- One insulating deck of a 63 A cam switch, insulated for 690 V and 6 kV impulses: it houses a pole above the shaft and one below. Decks repeat every 18.1 mm; 60,000 a year.
- Distances are from the shaft axis.
- Cam: 11.3 mm radius, on a 12.2 mm hub that the deck must bear.
- Each pole has two fixed contacts, 2 mm thick and 16.4 mm wide along the shaft. Their outer faces lie at 14.3 mm, run from 4.5 to 11.5 mm sideways, then slope 20° inward as terminals. They must not shift under the terminal screws, M5 × 12.
- Moving bridge: 20.6 mm long, underside at 16.1 mm closed and 19.7 mm open. Its follower is 4 mm wide and 14.8 mm deep.
- Spring: 11 mm across, outer end at 28.7 mm, up to 31 N.
- M4 tie rods at 23 mm left and right clamp the stack.
- A marker strip slides along the shaft into a dovetail groove in each side: 1.7 mm thick, 7.6 mm wide at the face and 9 mm at the back.
- Insulation sought: 6.7 mm through air, 10 mm over surfaces.
- Arcs occur inside. At most 70 mm across.

Everything must drop in along the shaft, so I mould the deck with a 3 mm floor and pockets open to the rear, closed by the next deck. Flame-retardant glass-filled PA6 suits the arcs and the clamping. The outside is 62 mm, with flats 58.8 mm apart.

The fixed contacts sit in grooves 0.8 mm deep in both facing floors. The grooves taper, so tightening the tie rods wedges the contacts fast from tongue to terminal. Rails 1.5 mm high guide the follower and lengthen the path over the floor. On both sides of the floor they narrow by 0.75° from root to free top. With the same draft direction front and rear, those on the rear would be 0.02 mm a side narrower at the root than at the top, and would drag in the mould. A ramp at the mouth leads each spring down onto its wall.

A flat joint would leave a shorter path over the surface between poles. The chamber walls therefore lap 1.85 mm into the next deck, and spigots sleeve the tie rods. Flutes in the fins add surface length. Across an open pole I still estimate only 9.5 mm of the 10 sought, to be checked. The floor's 12.6 mm bore carries the cam hubs.

The part in FreeCAD (millimetres):

```python
"""Wafer."""

import FreeCAD as App
import Part
from FreeCAD import Vector
from math import atan2, cos, radians, sin, tan

DRAFT = 0.75
END_PLAY = 0.15
BORE = 12.6
WAFER_D = 62
FLAT = 29.4
PITCH = 18.1
LIP, FLOOR, FLUTE, FLUTE_FROM, FLUTE_TO, SLOT_FROM, SLOT_TO = 2, 3, 1, 14.3, 19, 26.3, 28.4
RECESS_X, RECESS_Y = 13.8, 6.1
STRIP_W, STRIP_BACK, STRIP_T = 7.6, 9, 1.7
CHAMBER_X, CHAMBER_R, LAP, CAM_ROOM, CAM_WALL, PHASE_WALL = 11.9, 28.4, 0.9, 11.6, 1.2, 2.6
RAIL_W, RAIL_H, NECK_Y, SPRING_WALL, SEAT, SEAT_TAPER, LEAD_IN = 1.9, 1.5, 13.8, 28.7, 0.8, 15, 0.4
TIE_PITCH = 46
TIE_HOLE = 4.3
SPIGOT = 6.6
SPIGOT_H = 4.5
CAM_R = 11.3
FOLLOWER_W = 4
LIFT = 3.6
WEAR = 0.7
CONTACT_Y = 14.3
CONTACT_T = 2
CONTACT_FROM = 4.5
KNEE_X = 11.5
SLOPE = 20
LEG = 11.8
TERMINAL_L = 12
BRIDGE_T = 2
TIP_H = 0.9
LEAN = (PITCH - LIP - FLOOR) * tan(radians(DRAFT))
CAM_ROOT = CAM_R - LIFT - WEAR
BRIDGE_Y = CONTACT_Y + 2 * TIP_H + LIFT
KNEE = App.Placement(Vector(KNEE_X, CONTACT_Y, 0), App.Rotation(Vector(0, 0, 1), -SLOPE))  # x runs down the terminal's face
CONTACT_SPRING = {"wire": 1, "outer": 11, "active_coils": 3.5, "free_length": 17.8, "fitted_length": SPRING_WALL - BRIDGE_Y - BRIDGE_T}
NICK = 0.001  # size of a rounded corner where its radius starts from nothing


def block(x0, x1, y0, y1, z0=-LIP, z1=0):
    return Part.makeBox(x1 - x0, y1 - y0, z1 - z0, Vector(x0, y0, z0))


def disc(r):
    return Part.makeCylinder(r, LIP, Vector(0, 0, -LIP))


def at_knee(shape):
    return shape.transformed(KNEE.toMatrix())


def polygon(points):
    return Part.makePolygon(points + points[:1])


def outlines(shape):
    """The outlines of the faces at z = 0."""
    return [f.OuterWire for f in shape.Faces if f.BoundBox.ZMin > -0.01]


def inset(outline, d, z, nick=0):
    """An outline of lines and arcs moved inward by d, at height z; with a nick, it rounds its inner corners."""
    starts = [Vector(v.Point.x, v.Point.y, z) for v in outline.OrderedVertexes]
    ends = starts[1:] + starts[:1]
    up = Vector(0, 0, 0)
    for a, b in zip(starts, ends):
        up = up + (a - starts[0]).cross(b - starts[0])
    up.normalize()

    # each span: start, tangent there, moved middle, tangent at the end, whether it is an arc
    spans = []
    for e, a, b in zip(outline.OrderedEdges, starts, ends):
        m = e.valueAt((e.FirstParameter + e.LastParameter) / 2)
        m = Vector(m.x, m.y, z)
        chord = (b - a).normalize()
        first = (m - a).normalize()
        last = (b - m).normalize()
        t0 = first * (2 * first.dot(chord)) - chord
        t1 = last * (2 * last.dot(chord)) - chord
        spans.append((a, t0, m + up.cross(chord) * d, t1, isinstance(e.Curve, Part.Circle)))

    corners = []
    for before, after in zip(spans[-1:] + spans[:-1], spans):
        v, t1, t2 = after[0], before[3], after[1]
        n1, n2 = up.cross(t1), up.cross(t2)
        if nick and up.dot(t1.cross(t2)) < -0.01:
            middle = v + (n1 + n2).normalize() * d + (t2 - t1) * (nick / 4)
            corners.append([v + n1 * d - t1 * nick, middle, v + n2 * d + t2 * nick])
        else:
            corners.append([v + (n1 + n2) * (d / (1 + n1.dot(n2)))])

    edges = []
    for span, corner, following in zip(spans, corners, corners[1:] + corners[:1]):
        if len(corner) > 1:
            edges.append(Part.Arc(*corner).toShape())
        a, b = corner[-1], following[0]
        if span[4]:
            edges.append(Part.Arc(a, span[2], b).toShape())
        else:
            edges.append(Part.LineSegment(a, b).toShape())
    return Part.Wire(edges)


def tapered(outline, z, height, angle, nick=0):
    """An outline extruded from z, narrowing at the angle."""
    lean = abs(height) * tan(radians(angle))
    return Part.makeLoft([inset(outline, 0, z, nick), inset(outline, lean, z + height, nick)], True, True)


def blank(outline, z):
    """A wire from its corners (x, y, radius)."""
    points = [Vector(x, y, z) for x, y, r in outline]
    corners = []
    for i, p in enumerate(points):
        r = outline[i][2]
        if r:
            a = (points[i - 1] - p).normalize()
            b = (points[(i + 1) % len(points)] - p).normalize()
            half = a.getAngle(b) / 2
            reach = r / tan(half)
            corners.append([p + a * reach, p + (a + b).normalize() * (r / sin(half) - r), p + b * reach])
        else:
            corners.append([p])
    edges = []
    for corner, following in zip(corners, corners[1:] + corners[:1]):
        if len(corner) > 1:
            edges.append(Part.Arc(*corner).toShape())
        edges.append(Part.LineSegment(corner[-1], following[0]).toShape())
    return Part.Wire(edges)


def tie_holes(z):
    """They widen both ways from the parting at z."""
    r = TIE_HOLE / 2
    return [
        Part.makeCone(r, r + PITCH * tan(radians(DRAFT)), PITCH, Vector(x, 0, z), Vector(0, 0, way))
        for x in (-TIE_PITCH / 2, TIE_PITCH / 2)
        for way in (1, -1)
    ]


def spigots(z, play=0):
    """They line the decks up before anything else meets, and sleeve the tie rods at each joint; with play, their sockets"""
    r, h = SPIGOT / 2 + play, SPIGOT_H + 2 * play
    cone = Part.makeCone(r, r - h * tan(radians(DRAFT)), h)
    cone = cone.makeChamfer(LEAD_IN, [e for e in cone.Edges if e.BoundBox.ZMin > h - 0.01])
    return [cone.translated(Vector(x, 0, z)) for x in (-TIE_PITCH / 2, TIE_PITCH / 2)]


def spring_ramps(z, wall):
    """They lead two opposite springs from a mouth at z down onto their walls"""
    profile = polygon([Vector(-3.5, y, z + h) for y, h in ((wall - 1, 0), (wall + 1, 0), (wall, 3), (wall - 1, 3))])
    ramp = Part.Face(profile).extrude(Vector(7, 0, 0))
    return [ramp, ramp.mirror(Vector(0, 0, 0), Vector(0, 1, 0))]


def quartered(shape):
    """A shape and its mirror images in the other three quadrants."""
    half = shape.fuse(shape.mirror(Vector(0, 0, 0), Vector(1, 0, 0)))
    return half.fuse(half.mirror(Vector(0, 0, 0), Vector(0, 1, 0)))


def contact_section(z, play=0):
    """A fixed contact seen along the shaft: a level tongue and a sloping terminal leg."""
    t = CONTACT_T
    corners = [((t + play) * tan(radians(SLOPE / 2)), -t - play, t - play), (LEG + play, -t - play, 0), (LEG + play, play, 0), (-play * tan(radians(SLOPE / 2)), play, 2 * t + play)]
    leg = [(KNEE.multVec(Vector(x, y, 0)), r) for x, y, r in corners]
    return blank([(CONTACT_FROM - play, CONTACT_Y + play, 0), (CONTACT_FROM - play, CONTACT_Y - t - play, 0), *[(v.x, v.y, r) for v, r in leg]], z)


def chambers(wider=0):
    x, y = CHAMBER_X + wider, CONTACT_Y - CONTACT_T
    both = disc(CHAMBER_R + wider).common(block(-x, x, -WAFER_D, WAFER_D))
    return both.cut(block(-WAFER_D, WAFER_D, -y, y))


def wafer_pockets(wider=0):
    """Terminal recesses, a chamber for each pole and the cam's own room: the same on both sides of the floor."""
    slot = FOLLOWER_W + 2 * (END_PLAY + 0.2)
    terminal = block(RECESS_X, RECESS_X + FLAT, RECESS_Y, RECESS_Y + FLAT)
    # the ledge under the terminal, hollow for the screw's end
    terminal = terminal.cut(at_knee(block(0, LEG, -TERMINAL_L, 0)))
    terminal = terminal.fuse([
        at_knee(block(1.2 - LEG, LEG - 1.2, -TERMINAL_L, 0)),
        at_knee(block(-LEG - 0.5, LEG + 0.5, -CONTACT_T - LEAN - 0.1, LEAN + 0.1)),
    ]).removeSplitter()

    seat_x, seat_y = (CONTACT_SPRING["outer"] + 0.7) / 2, SPRING_WALL + LEAN
    s = quartered(terminal).fuse([
        chambers(wider),
        block(-seat_x, seat_x, -seat_y, seat_y),  # spring seats
    ]).removeSplitter()
    # walls between the poles and round the cam; each follower plugs its neck
    neck_x = slot / 2 + CAM_WALL
    s = s.cut([
        block(-WAFER_D / 2, WAFER_D / 2, -PHASE_WALL / 2, PHASE_WALL / 2),
        disc(CAM_ROOM + CAM_WALL),
        block(-neck_x, neck_x, -NECK_Y, NECK_Y),
    ])
    s = s.fuse([block(-slot / 2, slot / 2, -BRIDGE_Y, BRIDGE_Y), disc(CAM_ROOM)])
    return s.removeSplitter()


def deck(length, groove_back):
    """The deck before its rear pockets are cut: outline, side grooves, front lips, flutes, seats and spigots."""
    top = LIP + FLUTE
    p = Part.makeCylinder(WAFER_D / 2, top, Vector(0, 0, -top))
    p = p.common(block(-FLAT, FLAT, -WAFER_D, WAFER_D, -top, 0))
    a, b = STRIP_W / 2 + 0.1, groove_back / 2 + 0.1
    back = FLAT - STRIP_T - 0.05
    groove = Part.Face(polygon([Vector(FLAT, -a, -top), Vector(FLAT, a, -top), Vector(back, b, -top), Vector(back, -b, -top)]))
    groove = groove.extrude(Vector(0, 0, top))
    p = p.cut([groove, groove.mirror(Vector(0, 0, 0), Vector(1, 0, 0))]).removeSplitter()
    p = p.fuse(tapered(outlines(p)[0], -top, top - length, DRAFT)).removeSplitter()
    p = p.cut(wafer_pockets(LAP + END_PLAY))
    p = p.cut([flutes(-LIP), seats(-LIP, -SEAT)])
    p = p.fuse([rails(-LIP), *spigots(0)]).removeSplitter()
    return p.cut(tie_holes(-LIP - FLUTE))


def flutes(z):
    """Upright grooves in the face of the fins at z: a rounded one above the terminal, and a square one further out."""
    y = RECESS_Y + 0.3
    x = FLUTE_FROM
    back = Part.makePolygon([Vector(x + 2, y, z - FLUTE), Vector(x, y, z - FLUTE), Vector(x, y, z + FLUTE), Vector(x + 2, y, z + FLUTE)])
    # two arcs leave the sides tangentially and meet in a point
    reach = FLUTE_TO - x - 2
    r = (reach**2 + FLUTE**2) / (2 * FLUTE)
    half = atan2(reach, r - FLUTE) / 2
    mid_x, mid_z = x + 2 + r * sin(half), FLUTE - r * (1 - cos(half))
    tip = Vector(FLUTE_TO, y, z)
    upper = Part.Arc(Vector(x + 2, y, z + FLUTE), Vector(mid_x, y, z + mid_z), tip).toShape()
    lower = Part.Arc(tip, Vector(mid_x, y, z - mid_z), Vector(x + 2, y, z - FLUTE)).toShape()
    rounded = Part.Wire([*back.Edges, upper, lower])
    square = polygon([
        Vector(SLOT_FROM - FLUTE / 2, y, z),
        Vector(SLOT_FROM, y, z - FLUTE),
        Vector(SLOT_TO, y, z - FLUTE),
        Vector(SLOT_TO, y, z + FLUTE),
        Vector(SLOT_FROM, y, z + FLUTE),
    ])
    p = Part.makeCompound([Part.Face(w).extrude(Vector(0, WAFER_D / 2, 0)) for w in (rounded, square)])
    p = p.cut(at_knee(block(0, LEG, 1.3 - LEG, 1.3, z - FLOOR / 2, z + FLOOR / 2)))
    return quartered(p)


def seats(z, depth):
    """Tapered grooves in a floor. The tie rods wedge both edges of each fixed contact into them, from tongue to terminal"""
    bottom = contact_section(z + depth, -0.06)
    mouth = contact_section(z, SEAT * tan(radians(SEAT_TAPER)) - 0.06)
    return quartered(Part.makeLoft([bottom, mouth], True, True))


def rails(z, height=RAIL_H):
    """They guide each follower below and above its bridge, and lengthen the way over the floor from line to load"""
    x0 = FOLLOWER_W / 2 + END_PLAY
    x1 = x0 + RAIL_W
    strips = []
    for y0, y1 in ((CAM_ROOT + 1.5, CONTACT_Y + TIP_H), (BRIDGE_Y + BRIDGE_T + 0.7, SPRING_WALL + 0.5)):
        outline = polygon([Vector(x0, y0, z), Vector(x1, y0, z), Vector(x1, y1, z), Vector(x0, y1, z)])
        strips.append(tapered(outline, z, height, DRAFT))  # narrows from the floor to the free top
    return quartered(Part.makeCompound(strips))


p = deck(PITCH, STRIP_BACK)
pockets = wafer_pockets()
p = p.cut([tapered(w, -PITCH, PITCH - LIP - FLOOR, DRAFT, NICK) for w in outlines(pockets)])

# the chamber walls lap inside the next deck's lips
gap = CONTACT_SPRING["outer"] / 2 + 1
laps = chambers(LAP).cut([pockets, block(-gap, gap, -WAFER_D / 2, WAFER_D / 2)]).removeSplitter()
p = p.fuse([tapered(w, -PITCH, END_PLAY - LIP, 2) for w in outlines(laps)]).removeSplitter()

p = p.cut([flutes(-LIP - FLOOR), seats(-LIP - FLOOR, SEAT), *spigots(-PITCH, 0.1), *spring_ramps(-PITCH, SPRING_WALL)])
p = p.fuse(rails(-LIP - FLOOR, -RAIL_H)).removeSplitter()
p = p.cut(Part.makeCylinder(BORE / 2, 2 * PITCH, Vector(0, 0, -1.5 * PITCH)))

result = p
Part.show(result)
```
